In an outdoor wok cooker of 8 kW, this body mixes gas with air and spreads it under a perforated plate. The datum is where the vertical drum axis meets the level axis of the mixing tube. The plate, 128 mm across, lies 25 mm above it, with 2 mm ports out to 55 mm radius and four M3 screws at 59.5 mm. A carrier plate lies 22 mm below, with three M4 screws from underneath at 40 mm radius. The jet holder screws in with M12 × 1, 8 mm long, at an end face 147 mm out; the jet's tip is at 135.5 mm. A split ring of 18.3 mm inside radius, 15 mm long and centred at 134 mm, trims the air through two side windows 10 mm long and is locked by an M3 screw on top. The tube leaves the surrounding wind bowl, about 108 mm out, by a gateway 37 mm wide. Rain can get in. It runs at 250 °C; 4,000 a year.

A hollow drum with a tube growing out of it, at 250 °C, is a job for cast iron: sand cast round a core, with walls of 4.5 mm. The core is held through the open top and the air windows.

The jet blows into a throat of 18 mm, 33.5 mm ahead of its tip, and the bore then widens to 26.4 mm at the drum to slow the mixture. The two air windows give 277 mm² against the throat's 254 mm², so they don't choke it when fully open. A disc 54 mm across, just outside the bowl's gateway, screens them from the flame.

The rim is a 9 mm land, milled flat for the plate. Underneath, three posts 3 mm high are milled instead of the whole floor, and they keep the hot floor off the carrier. Thicker iron above them leaves the M4 holes blind, so no gas escapes there. A 2 mm hole in the floor drains rain. Enamel covers the rest, with threads and faces masked.

The part in CadQuery (millimetres):

```python
"""Burner body."""

from math import radians, tan
import cadquery as cq

M3, M4 = 3, 4
PITCH = {M3: 0.5, M4: 0.7}
TAP_DEEP = {M3: 6, M4: 7.5}
DRILL_DEEP = {M3: 7.5, M4: 9.5}
SKIRT, DRAFT = 5, 2  # height of the slope under the rim, and draft in degrees
ROOT_R = 2.5
DRUM_R, DRUM_TOP, DRUM_BOTTOM, DRUM_EDGE, CAST = 65, 25, -19, 8, 4.5
MOUTH_R, MOUTH_H = 55, 11
DRAIN_D = 2  # lets rain out of the drum, and is no wider than a port
POST_R, POST_D, POST_H, POST_TURNS = 40, 11, 3, (60, 180, 300)
VENTURI = ((52, 14), (102, 9), (122, 13.5))  # x and bore radius
DISC_X, DISC_HUB, DISC_RIM, DISC_R = 120.5, 7, 4, 27
CHAMBER_R, CHAMBER_END, END_WALL = 18, 147, 8
WINDOW_X, WINDOW_L, WINDOW_W = 134, 10, 16
PLATE_SCREW_R = 59.5
UNION_D = 12
SIDES = (0, 90, 180, 270)


def slope(angle):
    return tan(radians(angle))


def around(tool, radius, turns, z):
    """Copies of a tool, evenly spaced on a circle at height z."""
    return (
        cq.Workplane("XY", origin=(0, 0, z))
        .polarArray(radius, turns[0], 360, len(turns))
        .eachpoint(lambda spot: tool.val().moved(spot), True)
    )


def turned(*profile, plane="XZ", axis=(0, 1, 0)):
    return cq.Workplane(plane).polyline(profile).close().revolve(360, (0, 0, 0), axis)


def tapped_hole(size):
    """A blind hole under z = 0, with the drill's point."""
    core = (size - PITCH[size]) / 2
    return turned(
        (0, 0),
        (size / 2, 0),
        (size / 2, -TAP_DEEP[size]),
        (core, -TAP_DEEP[size]),
        (core, -DRILL_DEEP[size]),
        (0, -DRILL_DEEP[size] - 0.6 * core),
    )


def burner_outside(stock=0):
    """Drum, venturi, disc and air chamber, with stock on the machined faces."""
    top, (drum, neck, _) = DRUM_TOP + stock, VENTURI
    hub, rim = DISC_HUB / 2, DISC_RIM / 2
    body = turned(
        (0, DRUM_BOTTOM),
        (DRUM_R + DRUM_BOTTOM * slope(DRAFT), DRUM_BOTTOM),
        (DRUM_R, 0),
        (DRUM_R - top * slope(DRAFT), top),
        (0, top),
    )
    body = body.edges("<Z").fillet(DRUM_EDGE)
    tube_r = drum[1] + CAST
    body = body.union(
        turned(
            (drum[0], 0),
            (drum[0], tube_r),
            (neck[0], neck[1] + CAST),
            (DISC_X - hub, CHAMBER_R - 1),
            (DISC_X - rim, DISC_R),
            (DISC_X + rim, DISC_R),
            (DISC_X + hub, CHAMBER_R),
            (CHAMBER_END + stock, CHAMBER_R),
            (CHAMBER_END + 1.5 * stock, 0),
            plane="XY",
            axis=(1, 0, 0),
        )
    )
    # the root of the venturi on the drum
    root = cq.selectors.BoxSelector((DRUM_R - CAST, -tube_r, -tube_r), (DRUM_R + 1, tube_r, tube_r))
    body = body.edges(root).fillet(ROOT_R)
    body = body.edges().filter(lambda edge: abs(abs(edge.Center().x - DISC_X) - hub) < 0.01).fillet(ROOT_R)
    height = POST_H + stock
    post = turned((0, 0), (POST_D / 2, 0), (POST_D / 2 - 0.5, -height), (0, -height))
    return body.union(around(post, POST_R, POST_TURNS, DRUM_BOTTOM))


def burner_inside(beyond=0):
    """The way of the gas; beyond runs it out past the rim and the air windows."""
    floor, shoulder, wall = DRUM_BOTTOM + CAST, DRUM_TOP - MOUTH_H, DRUM_R - CAST - 0.5
    room = turned(
        (0, floor),
        (wall, floor),
        (wall, shoulder - SKIRT),
        (MOUTH_R, shoulder),
        (MOUTH_R, DRUM_TOP + beyond),
        (0, DRUM_TOP + beyond),
    )
    room = room.edges("<Z").fillet(DRUM_EDGE - CAST)
    post = turned((0, 0), (POST_D / 2, 0), (POST_D / 2 - 1, CAST + 0.5), (0, CAST + 0.5))
    room = room.cut(around(post, POST_R, POST_TURNS, floor))
    room = room.union(
        turned(
            (VENTURI[0][0], 0),
            *VENTURI,
            (CHAMBER_END - END_WALL, VENTURI[-1][1]),
            (CHAMBER_END - END_WALL, 0),
            plane="XY",
            axis=(1, 0, 0),
        )
    )
    windows = (
        cq.Workplane("XZ")
        .center(WINDOW_X, 0)
        .slot2D(WINDOW_W, WINDOW_L, 90)
        .extrude(CHAMBER_R + beyond, both=True)
    )
    return room.union(windows)


post_hole = tapped_hole(M4).rotate((0, 0, 0), (1, 0, 0), 180)

body = (
    burner_outside()
    .cut(burner_inside(1))
    .cut(around(tapped_hole(M3), PLATE_SCREW_R, SIDES, DRUM_TOP))
    .cut(around(post_hole, POST_R, POST_TURNS, DRUM_BOTTOM - POST_H))
)
body = body.copyWorkplane(cq.Workplane("YZ", origin=(CHAMBER_END, 0, 0))).hole(UNION_D, END_WALL + 1)
body = body.copyWorkplane(cq.Workplane("XY", origin=(WINDOW_X, 0, CHAMBER_R))).hole(M3, 2 * CAST)
body = body.copyWorkplane(cq.Workplane("XY")).hole(DRAIN_D)

result = body
```
